The lower electrode of a spot welding gun is a bent copper tube; this part joins it to the gun's arm. Datum is the arm's end face, on the bore's axis, positive toward the electrode.

The arm has a clamping bore of 40 mm to −66, split along its underside, then unsplit bores of 28 mm to −80 and 14 mm from −102 to −132, with a water chamber between them. A 4 mm pin stands 6 mm out of the face, 24.5 mm above the axis, and sets the electrode's direction. The electrode's tail is 23.045 mm thick, is shrunk into a 23 mm bore in this part and fills −18 to 47; its bore is 8 mm, with a 6 mm plastic water tube inside.

Water at 4 bar arrives at the bottom of the 14 mm bore, goes out through that tube, and must return round it to the chamber. The electrode pushes down with 4 kN, 6 at peak, 84 mm ahead of the face, and carries 10 kA. 300 a year.

Current decides the material: copper, turned from bar. The nose steps down with the arm's bores, 40, 28 and 14 mm, so the two O-rings pass the split part without touching it and seal in whole bores. Each has a groove for 2 mm cord.

A 56 mm collar seats on the face and has the hole for the pin. From there a cone runs out to 47 mm and supports the electrode's tail over its full 65 mm. The worst section is at the face, 40 mm outside and 23 inside: 4,000 × 84 / 5,600 = 60 MPa, 90 at peak.

For the water, the tube is drawn into a 5.8 mm hole in the 14 mm end of the nose, which seals it. Round it a 10 mm bore brings the return back to a 6 mm cross hole through the 18 mm neck, and so into the chamber.

The part in build123d (millimetres):

```python
"""Electrode adapter. z runs along the axis toward the electrode, with the arm's end face at z = 44; +y is up."""

from collections import namedtuple
from math import radians, tan
from build123d import *

O = (0, 0)
LEAD_IN = 0.8
SLIP = 0.04
DRILL_POINT = 140
DOWEL = {4: 12, 10: 24, 12: 32}
BARREL_END = 44
BARREL_BORE = 40
BARREL_FLOOR = -22
ELBOW_START = 26
ELBOW_TAIL = (23, 91)
RETURN_X = -47
CHAMBER_END = -58
TUBE_SEAT = 5.8
SEAL_BORE = 28
SEAL_END = -36
PILOT_BORE = 14
PILOT_END = -74
WAYS = {"+X": (1, 0, 0), "-X": (-1, 0, 0), "+Y": (0, 1, 0), "-Y": (0, -1, 0), "+Z": (0, 0, 1), "-Z": (0, 0, -1)}
CUT = Mode.SUBTRACT
Flat = namedtuple("Flat", "way level places size band stock", defaults=(0, 9))  # an open face; band: the width that has stock, if not all
Pocket = namedtuple("Pocket", "way level places size depth band fit", defaults=(0, False))  # size: a diameter, or width, height and corner radius
Holes = namedtuple("Holes", "way level places d depth thread thread_depth ream", defaults=(0, 0, False))
Sink = namedtuple("Sink", "way level places d height")  # a counterbore or spot face, down to its level
LeadIn = namedtuple("LeadIn", "way level places d")  # the chamfer at the far end of a through bore
Slit = namedtuple("Slit", "way level width start end d")  # the track of a saw or side cutter


def sign(way):
    return 1 if way[0] == "+" else -1


def point(way, level, at=O):
    return Vector({"X": (level, *at), "Y": (at[0], level, at[1]), "Z": (*at, level)}[way[1]])


def plane(way, level=0, at=O):
    return Plane(point(way, level, at), (0, 1, 0) if way[1] == "X" else (1, 0, 0), WAYS[way])


def reamed(way, level, places, d, depth=0):
    """Holes for dowels; without a depth, for half of one."""
    return Holes(way, level, places, d, depth or DOWEL[d] / 2 + 1, ream=True)


def outline(*corners):
    """A polygon; a third number rounds that corner."""
    with BuildSketch() as sketch:
        with BuildLine():
            Polyline([c[:2] for c in corners], close=True)
        make_face()
        for u, v, r in (c for c in corners if len(c) > 2):
            fillet(sketch.vertices().sort_by_distance((u, v, 0))[0], r)
    return sketch.face()


def pad(size, at=O):
    """A circle, a slot or a rectangle with round corners."""
    w, h, r = (*size, 0)[:3] if isinstance(size, tuple) else (size, size, size / 2)
    with BuildSketch() as sketch:
        with Locations(at):
            if w == h == 2 * r:
                Circle(r)
            elif min(w, h) == 2 * r:
                SlotOverall(max(w, h), 2 * r, rotation=90 * (h > w))
            elif r:
                RectangleRounded(w, h, r)
            else:
                Rectangle(w, h)
    return sketch.face()


def prism(way, start, end, sketch, draft=0):
    """A sketch drawn out along the way, from one level to another."""
    sketch = sketch.mirror(Plane.XZ) if way in ("-X", "+Y", "-Z") else sketch
    sketch = sketch if sketch.normal_at().Z > 0 else -sketch
    with BuildPart() as part:
        extrude(sketch, abs(end - start), taper=draft)
        if draft and part.solid().center().Z < 0:
            mirror(about=Plane.XY, mode=Mode.REPLACE)
    return plane(way, start) * part.solid()


def turned(axis, *profile, at=O):
    """A profile of (radius, level) revolved about an axis."""
    with BuildPart() as part:
        revolve(Plane.XZ * outline(*profile), Axis.Z)
    return plane("+" + axis, 0, at) * part.solid()


def rod(axis, d, start, end, at=O, bore=0):
    body = Solid.make_cylinder(d / 2, abs(end - start), plane("+" + axis, min(start, end), at))
    return body - rod(axis, bore, start, end, at) if bore else body


def cutter(cut):
    """What a machined feature takes away at one place: z is 0 at its level and points out of the metal."""
    if isinstance(cut, Flat):
        return prism("+Z", 0, cut.stock, pad(cut.size))
    if isinstance(cut, Sink):
        return rod("Z", cut.d, 0, cut.height)
    if isinstance(cut, LeadIn):
        return turned("Z", (0, -2 * LEAD_IN), (cut.d / 2 - LEAD_IN, -2 * LEAD_IN), (cut.d / 2 + LEAD_IN, 0), (0, 0))
    if isinstance(cut, Pocket) and cut.fit:
        r = cut.size / 2
        return turned("Z", (0, -cut.depth), (r, -cut.depth), (r, -LEAD_IN), (r + LEAD_IN, 0), (0, 0))
    if isinstance(cut, Pocket):
        return prism("+Z", -cut.depth, 0, pad(cut.size))
    r = cut.d / 2
    mouth = [(r, -cut.thread_depth), (cut.thread / 2, -cut.thread_depth), (cut.thread / 2, 0)] if cut.thread else [(r, 0)]
    return turned("Z", (0, -cut.depth - r / tan(radians(DRILL_POINT / 2))), (r, -cut.depth), *mouth, (0, 0))


def machine(cuts):
    """Takes the machined features out of the piece that is being built."""
    tools = []
    for cut in cuts:
        if isinstance(cut, Slit):
            (u0, v0), (u1, v1) = cut.start, cut.end
            track = pad((abs(u1 - u0) + cut.d, abs(v1 - v0) + cut.d, cut.d / 2), ((u0 + u1) / 2, (v0 + v1) / 2))
            tools.append(prism(cut.way, cut.level, cut.level + sign(cut.way) * cut.width, track))
        else:
            tool = cutter(cut)
            tools += [plane(cut.way, cut.level, at) * tool for at in cut.places]
    add(tools, mode=CUT)


ADAPTER_PIN = (0, 24.5)  # lines the lower electrode up
ADAPTER_GROOVES = [(end + 4, end + 6.7, bore - 3.2) for bore, end in ((SEAL_BORE, SEAL_END), (PILOT_BORE, PILOT_END))]  # each squeezes a cord of 2 by 20%
ADAPTER = [(0, PILOT_END), (PILOT_BORE / 2 - 1, PILOT_END), (PILOT_BORE / 2 - SLIP, PILOT_END + 2), (PILOT_BORE / 2 - SLIP, CHAMBER_END + 2), (9, CHAMBER_END + 4), (9, SEAL_END),
           (SEAL_BORE / 2 - 1, SEAL_END), (SEAL_BORE / 2 - SLIP, SEAL_END + 2), (SEAL_BORE / 2 - SLIP, BARREL_FLOOR + 1),
           (BARREL_BORE / 2 - 1, BARREL_FLOOR + 1), ((BARREL_BORE - SLIP) / 2, BARREL_FLOOR + 2), ((BARREL_BORE - SLIP) / 2, BARREL_END),
           (28, BARREL_END), (28, BARREL_END + 12), (17, ELBOW_TAIL[1]), (ELBOW_TAIL[0] / 2, ELBOW_TAIL[1]), (ELBOW_TAIL[0] / 2, ELBOW_START - 1), (0, ELBOW_START - 1)]
RETURN_BORE = Holes("+Z", ELBOW_START - 1, [O], 10, ELBOW_START + 4 - RETURN_X)
ADAPTER_CUTS = [reamed("-Z", BARREL_END, [ADAPTER_PIN], 4), Holes("-Z", PILOT_END, [O], TUBE_SEAT, RETURN_X - PILOT_END - 4), Holes("+Y", 9, [(0, RETURN_X)], 6, 19)]

with BuildPart() as part:
    revolve(Plane.XZ * outline(*ADAPTER), Axis.Z)
    add([rod("Z", BARREL_BORE, start, end, bore=root) for start, end, root in ADAPTER_GROOVES], mode=CUT)
    machine([RETURN_BORE, *ADAPTER_CUTS])
    floor, r = RETURN_BORE.level - RETURN_BORE.depth, RETURN_BORE.d / 2
    add(turned("Z", (0, floor), (r, floor), (0, floor - r / tan(radians(59)))), mode=CUT)  # a 118 degree point leads the tube into its seat

result = part.part
```
